At the open end of each drone arm sits a navigation light, and this part carries it and closes the tube. The tube is 50 mm outside and 47 mm inside; its end face is z 0, with z pointing out. The lamp's circuit board is 38 mm across, lies at z 15 and has two screw holes 28 mm apart. A sealed socket for a 10 mm hole sits behind it, with a 13 mm flange at z 7 that is fitted from the tube's side. A clear cap, 54 mm outside and 50 mm inside, slides on from the front to z 8. Its two cross screws, M2.5, are opposite each other at z 11. Rain must stay out under IP56 spray. We need 480 a year.

Everything here is round about one axis, so the housing is turned from 6061 bar in two chuckings, and only the threads need a jig.

A plug, 46.7 mm across and 12 mm long, enters the tube with 0.15 mm all round for adhesive. The 54 mm collar stops it at the tube's end and matches the cap's outside. Behind, a 43.5 mm bore saves weight and gives access to the socket.

An 8 mm floor separates tube and lamp. It takes the socket in a 10 mm port and two M2.5 threads for the board, 5.2 mm deep, so they stay blind and can't leak. The front neck is 49.6 mm across and carries the cap. A groove at z 15.5, with a floor of 47.5 mm, holds a 1.5 mm O-ring. It lies in front of the cap's screws, so water that enters at their holes still meets the seal.

The model, in build123d:

```python
"""Lamp housing."""

from build123d import *

LEAD_IN = 0.5
LAMP_D, LAMP_PLUG_L, LAMP_PLUG_D, LAMP_BORE, LAMP_BEZEL = 54, 12, 46.7, 43.5, 8
LAMP_NECK_D, LAMP_FRONT, LAMP_BACK, LAMP_FLOOR, LAMP_ROOM_D, LAMP_PORT_D = 49.6, 18, 7, 15, 40, 10
LAMP_SCREW_Z = 11
SEAL_Z = 15.5
SEAL_BORE = 47.5
SEAL_GROOVE_W = 2
LAMP_BOARD_SCREW = 14
HIGH = (Align.CENTER, Align.CENTER, Align.MAX)


def turned(*corners):
    """A solid of revolution about z through corners (radius, z)."""
    with BuildPart() as solid:
        with BuildSketch(Plane.XZ):
            Polygon(*corners, align=None)
        revolve(axis=Axis.Z)
    return solid.part


def ring(outer, inner, length):
    with BuildPart() as solid:
        with BuildSketch():
            Circle(outer / 2)
            Circle(inner / 2, mode=Mode.SUBTRACT)
        extrude(amount=length)
    return solid.part


LAMP_SCREWS = [(-LAMP_BOARD_SCREW, 0), (LAMP_BOARD_SCREW, 0)]
LAMP_THREAD = 5.2
LAMP_OUTSIDE = [(LAMP_PLUG_D / 2 - LEAD_IN, -LAMP_PLUG_L), (LAMP_PLUG_D / 2, LEAD_IN - LAMP_PLUG_L), (LAMP_PLUG_D / 2, 0), (LAMP_D / 2, 0), (LAMP_D / 2, LAMP_BEZEL), (LAMP_NECK_D / 2, LAMP_BEZEL),
                (LAMP_NECK_D / 2, LAMP_FRONT - LEAD_IN), (LAMP_NECK_D / 2 - LEAD_IN, LAMP_FRONT)]
LAMP_INSIDE = [(LAMP_ROOM_D / 2, LAMP_FRONT), (LAMP_ROOM_D / 2, LAMP_FLOOR), (LAMP_PORT_D / 2, LAMP_FLOOR), (LAMP_PORT_D / 2, LAMP_BACK), (LAMP_BORE / 2, LAMP_BACK), (LAMP_BORE / 2, -LAMP_PLUG_L)]

with BuildPart() as housing:
    add(turned(*LAMP_OUTSIDE, *LAMP_INSIDE))
    with Locations((0, 0, SEAL_Z - SEAL_GROOVE_W / 2)):
        add(ring(LAMP_D, SEAL_BORE, SEAL_GROOVE_W), mode=Mode.SUBTRACT)
    with Locations(*[(x, y, LAMP_FLOOR) for x, y in LAMP_SCREWS]):
        Cylinder(2.5 / 2, LAMP_THREAD, align=HIGH, mode=Mode.SUBTRACT)
    for way in (1, -1):
        with Locations(Plane((0, way * LAMP_NECK_D / 2, LAMP_SCREW_Z), z_dir=(0, way, 0))):
            Cylinder(2.5 / 2, LAMP_THREAD, align=HIGH, mode=Mode.SUBTRACT)

result = housing.part
```
